- Carries the drive and two sliding fingers of a microplate gripper.
- Origin: middle plane, under the grip motor's axis, on the lift arm's top; y toward the plate, in mm.
- Lift arm: M3 at (-8, -64), (-8, -36).
- Finger rails: 7 x 38 along x, underside z 4, centres (±40, -20), M2 at ±15. Their blocks must stop with outer ends at x ±59.
- Motor: 28 x 20 x 20, axis z 12; end mounts on z 4, M2 at (±16.8, ±8.5).
- Passing through, up to z 21.5: column, x -27 to -16.5, y -74 to -26.5; 6 mm screw at (9, -52.5).
- Fingers come in to x ±62, forward of y 3.
- Sensors, M2 pairs 7.5 apart: (9, -60), (57, -33); below, (0, 19), its wires coming down through the frame at (0, -28).
- Plate stage: two rails, x ±42 to ±52, begin at y 26; the head moves up and down behind them.
- Cover: M3 at (±12, -20), inner top z 22.5; front edge y 18, with a notch back to y 11.5, x ±27 there and ±41 at the edge; its open front needs closing between the fingers.
- Each finger grips with up to 25 N, 75 forward of the motor.
- 200 a year.

The finger rails and the motor's mounts need one common flat face, so the frame is a 4 mm plate milled from 6061-T6 and anodised. At 4 mm the rails' M2 screws get 3.5 mm of thread. Each finger twists its rail with 25 x 75 = 1,875 N mm, or 63 N on each of two screws 30 mm apart.

Its outline follows what moves past it. A notch clears the column by at least 1 mm, 8.5 mm holes let the lift screw and the lower sensor's wires through, and the front corners draw in to x ±61, 1 mm inside the closed fingers.

The motor's underside is at z 2, lower than the plate's top. A pocket 2.5 mm deep takes it and keeps a 1.5 mm floor.

The rest is left standing from the same block: a 5 mm high stop at the outer end of each rail, two posts for the cover's screws, and a front wall 122 mm wide that fills the cover's notch and closes its front.

A wall that only filled the notch, 78 mm wide, would leave at least 23 mm open between it and each finger. So the wall runs out to x ±61 at its full height, between y 18.5 and 25, which leaves 1 mm to the closed fingers and 0.5 mm to the cover.

CAD program (OpenSCAD, mm):

```openscad
// Head frame. The brief's origin lies at (0, -175, 87) here; the axes point the same way.

$fn = 96;
eps = 0.01;

COLUMN_X = [-27, -23];
MINI_9_TOP = 10;
MINI_7_PITCH = 15;
LEG_X = COLUMN_X[1] + MINI_9_TOP;
Z_SCREW = [9, -227.5];
GRIP_Y = -175;
GRIP_Z = 99;
GRIP_RAIL_X = 40;
GRIP_RAIL_Y = -195;
GRIP_RAIL_L = 38;
MOUNT_X = [14, 19];
Z_HOME = [Z_SCREW[0], -235];  // senses the Z screw's tip
GRIP_HOME = [57, -208];       // senses the right block's end
HEAD_TOP = 112;
WING_Z = 87;
HEAD_FLOOR = 91;
WALL = 2.5;
SENSOR_PITCH = 7.5;
SIDES = [1, -1];

HEAD_SEATS = [for (y = [-239, -211]) [LEG_X + 5, y]];
COVER_SEATS = [for (s = SIDES) [s * 12, -195]];

function xy(p) = [p[0], p[1]];
function unit(v) = v / norm(v);

// An outline from its right half.
function whole(half) = concat(
    half,
    [for (i = [len(half) - 1 : -1 : 0]) [-half[i][0], half[i][1], half[i][2]]]
);

// The arc of radius r that rounds corner p between its neighbours a and b.
function arc(a, p, b, r) =
    let (
        u = unit(a - p),
        v = unit(b - p),
        angle = acos(u * v),
        sweep = 180 - angle,
        c = p + unit(u + v) * r / sin(angle / 2),
        from = p + u * r / tan(angle / 2) - c,
        to = p + v * r / tan(angle / 2) - c,
        n = ceil(sweep * $fn / 360)
    )
    [for (i = [0 : n])
        c + (from * sin(sweep * (1 - i / n)) + to * sin(sweep * i / n)) / sin(sweep)];

// A face through [x, y] or [x, y, corner radius].
module outline(points) {
    n = len(points);
    polygon([
        for (i = [0 : n - 1])
            let (p = points[i])
            each (is_num(p[2])
                ? arc(xy(points[(i + n - 1) % n]), xy(p), xy(points[(i + 1) % n]), p[2])
                : [xy(p)])
    ]);
}

module prism(points, span)
    translate([0, 0, span[0]])
        linear_extrude(span[1] - span[0])
            outline(points);

module rods(points, d, span)
    for (p = points)
        translate([p[0], p[1], span[0]])
            cylinder(d = d, h = span[1] - span[0]);

// Holes through the floor plate.
module holes(points, d)
    rods(points, d, [WING_Z - eps, HEAD_FLOOR + eps]);

module countersinks(points, d)
    for (p = points)
        translate([p[0], p[1], HEAD_FLOOR - 0.62 * d])
            cylinder(r1 = d / 2, r2 = 1.12 * d + eps, h = 0.62 * d + eps);

// A pair of sensor screws.
function sensor(at) = [for (s = SIDES) [at[0] + s * SENSOR_PITCH / 2, at[1]]];

half = [
    [17, -246, 3], [17, -220, 4], [52, -220, 3], [66, -208, 3],
    [66, -182, 3], [61, -176, 6], [61, -150, 3]
];
left = [
    [-61, -150, 3], [-61, -176, 6], [-66, -182, 3], [-66, -206, 3],
    [-32, -206, 1.5], [-32, -200.5, 3], [LEG_X - 0.5, -200.5, 3], [LEG_X - 0.5, -246, 3]
];
end = GRIP_RAIL_X + GRIP_RAIL_L / 2;

module motor_pocket() {
    x = MOUNT_X[0] + 0.2;
    y = 12;
    prism(
        [for (c = [[-x, -y], [x, -y], [x, y], [-x, y]]) [c[0], GRIP_Y + c[1], 2.6]],
        [GRIP_Z - 10.5, HEAD_FLOOR + eps]
    );
}

difference() {
    union() {
        difference() {
            prism(concat(half, left), [WING_Z, HEAD_FLOOR]);
            motor_pocket();
        }
        // fills the cover's notch, and closes its front between the fingers
        prism(whole([[25, -163, 2], [40, -156.5, 2], [61, -156.5], [61, -150, 3]]), [HEAD_FLOOR - eps, HEAD_TOP - 0.5]);
        // stop of the open finger
        for (s = SIDES)
            translate([s * (end + 2.5) - 2.5, GRIP_RAIL_Y - 7, HEAD_FLOOR - eps])
                cube([5, 14, 5 + eps]);
        rods(COVER_SEATS, 7, [HEAD_FLOOR - eps, HEAD_TOP - WALL]);
    }

    holes([Z_SCREW, [0, -203]], 8.5);

    // head
    holes(HEAD_SEATS, 3.4);
    countersinks(HEAD_SEATS, 3);

    // grip mount
    holes([for (s = SIDES, t = SIDES) [s * (MOUNT_X[0] + 2.8), GRIP_Y + t * 8.5]], 2.4);

    // grip rail
    holes([for (s = SIDES, t = SIDES) [s * (GRIP_RAIL_X + t * MINI_7_PITCH), GRIP_RAIL_Y]], 2);

    // z home, grip home
    holes(concat(sensor(Z_HOME), sensor(GRIP_HOME)), 2);

    // plate sensor
    rods(sensor([0, -156]), 2, [WING_Z - 3, WING_Z + 7.5]);

    // head cover
    rods(COVER_SEATS, 3, [HEAD_TOP - 10.5, HEAD_TOP]);
}
```
